This is the middle of a robot's upper arm, joining two cast aluminium joint housings.

1. The housings' shoulders stand 411 mm apart, and the part fills that gap.
2. Each housing offers a round spigot of 104.64 mm diameter, 26 mm long, for a permanent joint.
3. Each spigot has one M3 thread, 13 mm from its shoulder, both on the same side. They set the two joint axes parallel while the joint is made.
4. Peak load: 459 N m, as bending or as twist.
5. Power and data leads with their plugs pass through the inside.
6. The outside is in view and may be no larger than 115 mm across.
7. The arm lifts this part, so it should be light. 100 a year.

A round tube takes bending and twist equally well and leaves its middle free for leads. I use drawn 6061-T6, 110 mm outside with a 3 mm wall, faced to 411 mm.

Drawn tube is not round enough for a thin glue line. Both ends are therefore bored to 104.8 mm for 27 mm of depth, 1 mm more than the spigot. That leaves 0.08 mm of adhesive all round and a 2.6 mm wall. There the bending stress is 459,000 / (π × 53.7² × 2.6) = 19.5 MPa. The adhesive sees 459,000 / (π × 52.4² × 26) = 2 MPa, which a structural epoxy carries easily.

One 3.4 mm hole at each end, 13 mm in and in line, takes the screw that holds the angle while the adhesive cures. The tube is painted outside only, so the bonded faces stay bare.

The part in build123d (millimetres):

```python
"""Upper arm tube."""

from build123d import *

UPPER_ARM = 636
UPPER_TUBE = (110, 3)
SHOULDER_STUB = 130
ELBOW_STUB = 95
SPIGOT = 26
TUBE_SKIM = 0.4
METRIC = {2.5: (0.45, 2.9, 4.5, 2), 3: (0.5, 3.4, 5.5, 2.5), 4: (0.7, 4.5, 7, 3), 5: (0.8, 5.5, 8.5, 4), 6: (1, 6.6, 10, 5), 8: (1.25, 9, 13, 6)}
DOWN = (Align.CENTER, Align.CENTER, Align.MAX)


def place(origin, z, x=None):
    return Location(Plane(origin, x_dir=x, z_dir=z))


def bore(places, d, depth):
    with Locations(*places):
        Cylinder(d / 2, depth, align=DOWN, mode=Mode.SUBTRACT)


def clearance(places, m, depth, sink=0.0):
    bore(places, METRIC[m][1], depth)
    if sink:
        bore(places, METRIC[m][2] + 1, sink)


def outline(points, plane=Plane.XY):
    with BuildSketch(plane) as sketch:
        with BuildLine():
            Polyline(*points, close=True)
        make_face()
    return sketch.sketch


def turn(profile, mode=Mode.ADD):
    """Revolves points (radius, z) about z."""
    revolve(outline([(-r, z) for r, z in profile], Plane.XZ), Axis.Z, mode=mode)


def tube_screws(tube, length):
    return [place((tube[0] / 2, 0, z), (1, 0, 0), (0, 0, 1)) for z in (SPIGOT / 2, length - SPIGOT / 2)]


UPPER_TUBE_L = UPPER_ARM - SHOULDER_STUB - ELBOW_STUB


def tube_profile(tube, length):
    r, raw, deep = tube[0] / 2, tube[0] / 2 - tube[1], SPIGOT + 1
    return [(raw + TUBE_SKIM, 0), (r, 0), (r, length), (raw + TUBE_SKIM, length), (raw + TUBE_SKIM, length - deep), (raw, length - deep), (raw, deep), (raw + TUBE_SKIM, deep)]


tube = UPPER_TUBE
length = UPPER_TUBE_L

with BuildPart() as link:
    turn(tube_profile(tube, length))
    clearance(tube_screws(tube, length), 3, tube[1] + 1)

result = link.part
```
